A text display plugs into a robot's main board along one edge only, and the rest of it hangs free. This part stands between the two, so that a thumb on the display doesn't lever on its pins. Each robot has two, one toward each end of the display: 10,000 a year.

With the main board's top as z = 0, the display's underside is at z = 11.04. The free patch for each part starts 3 mm from the pin row and ends 16.5 mm from it, at the board's edge. Along the row it runs from 22 to 29 mm off the display's middle. 

A 10 N push on the display's front edge, 33.5 mm from the pins, puts about 15 N on each part, or 30 N on one near a corner. It must stay on the main board when the display is unplugged, and must not scratch or short either board.

Only the height has to be right, and the part must be soft and non-conducting. A plain rubber block does that, and it needs no mould.

I cut it from 6 mm sheet with a steel-rule die and stand it on its edge. The height of 11.04 is then set by the die and not by the sheet's thickness, and it just fills the gap. The block is 8 long and 6 thick, which fits the free patch. It is glued to the main board, so the display still lifts off.

The corners are rounded to 0.5, which leaves a foot of 7 × 6. Under 15 N that is 0.36 MPa. With a modulus near 3 MPa the block gives about 12 %, or 1.3 mm. The display's front edge, about three times as far from the pins, then dips some 4 mm. Near a corner one block takes twice the load and the dip is larger, so the pins are to be tested there. The front edge lies beyond the blocks, so a push on it also pulls the pins upward, with 2 × 15 − 10 = 20 N, or some 1.3 N on each of the 16. The socket's spring contacts may not hold that, so the test must also show that the display stays plugged in.

The part in CadQuery (millimetres):

```python
"""Display rest. Cut from sheet and stood on its edge.

Drawn flat, as it is cut: z runs through the sheet's thickness. On the robot y points up, and the foot at y = -REST_H / 2 stands on the main board.
"""

import cadquery as cq

PITCH = 2.54
SOCKET_H = 8.5
REST_L = 8
REST_T = 6
REST_R = 0.5
REST_H = SOCKET_H + PITCH

rest = (
    cq.Workplane("XY")
    .rect(REST_L, REST_H)
    .extrude(REST_T)
    .edges("|Z")
    .fillet(REST_R)
)

result = rest
```
